- Carries the work on a desktop engraver and slides front to back with it.
- The cutter covers 160 mm from left to right and 100 mm front to back. The owner clamps with M5 screws anywhere on that area.
- Underneath, measured from the table's middle, four bearing blocks take M5 screws at 40 mm to front and rear, and 41 and 79 mm to each side. The screw drive's block takes two on the middle line, 16.5 mm to each side. The blocks are lined up by their rods, so these places must allow some shift sideways.
- The guide rods run 60 mm to each side.
- Height: the carriage passes 55 mm above the blocks' mounting plane, and 30 mm thick work must go under it.
- Load: 2 kg of work and 20 N of cutting.
- Dust and chips; 3,000 a year.

M5 clamps anywhere on top, and M5 screws that can shift underneath, both call for slots. One extrusion in 6063-T6 gives them on both faces without machining: five cells of 20 mm, 100 mm wide, with the slots running left to right. The lower slots at the middle and at 40 mm to front and rear take the drive's and the bearings' screws.

It is sawn to 170 mm, which leaves 5 mm beyond the cut at each end. At 20 mm thick it keeps 35 mm under the carriage, for 30 mm work.

Stiffness is ample. The slotted skins alone give about 20,000 mm⁴, so 40 N midway between rods 120 mm apart bends it by 40 x 120³ / (48 x 69,000 x 20,000) = 0.001 mm. Voids between the cells save weight that the drive would have to move. The sawn edges are tumbled, and the piece is anodised against wear from clamps and chips.

The part in FreeCAD (millimetres):

```python
"""Table, about the middle of its length, width and thickness: x runs from back to front, y through the thickness, and z along the slots from left to right."""

import math
import FreeCAD as App
import Part
from FreeCAD import Vector

MODULE = 20
HALF = MODULE / 2
SLOT_W, SLOT_LIP, SLOT_ROOM, SLOT_DEPTH = 6.2, 1.8, 11, 6.1
SLOT_MOUTH, SLOT_MOUTH_DEPTH = 7.2, 0.4
PROFILE_WEB, PROFILE_R, PROFILE_BORE = 1.5, 1.5, 5
TABLE_L, TABLE_CELLS = 170, 5


def prism(points, length):
    """Polygon in x and y, extruded along z about the middle of its length."""
    corners = [Vector(x, y, -length / 2) for x, y in points]
    return Part.Face(Part.makePolygon(corners + corners[:1])).extrude(Vector(0, 0, length))


def profile_bar(cells, length):
    """T-slot bar of so many 20 mm cells along x, with a void between neighbours."""
    web = PROFILE_WEB / math.sqrt(2)
    core, lip = HALF - SLOT_DEPTH, HALF - SLOT_LIP
    flank = [(SLOT_MOUTH / 2, HALF), (SLOT_MOUTH / 2, HALF - SLOT_MOUTH_DEPTH), (SLOT_W / 2, HALF - SLOT_MOUTH_DEPTH), (SLOT_W / 2, lip),
             (SLOT_ROOM / 2, lip), (SLOT_ROOM / 2, SLOT_ROOM / 2 + web), (core - web, core)]
    slot = prism(flank[::-1] + [(-x, y) for x, y in flank], length)
    neck = HALF - SLOT_ROOM / 2 - PROFILE_WEB
    quarter = [(SLOT_DEPTH, core - web), (neck, HALF - neck - web), (neck, lip)]
    upper = quarter + [(-x, y) for x, y in quarter[::-1]]
    void = prism(upper + [(-u, -v) for u, v in upper], length)
    centres = [MODULE * (k - (cells - 1) / 2) for k in range(cells)]

    body = Part.makeBox(cells * MODULE, MODULE, length, Vector(-cells * HALF, -HALF, -length / 2))
    body = body.makeFillet(PROFILE_R, [e for e in body.Edges if e.BoundBox.ZLength > length / 2])

    places = [(x, a) for x in centres for a in (0, 180)] + [(centres[0], 90), (centres[-1], -90)]
    cuts = [slot.rotated(Vector(0, 0, 0), Vector(0, 0, 1), a).translated(Vector(x, 0, 0)) for x, a in places]
    cuts += [Part.makeCylinder(PROFILE_BORE / 2, length, Vector(x, 0, -length / 2)) for x in centres]
    cuts += [void.translated(Vector(x - HALF, 0, 0)) for x in centres[1:]]
    return body.cut(cuts)


length = TABLE_L
cells = TABLE_CELLS

result = profile_bar(cells, length)
Part.show(result)
```
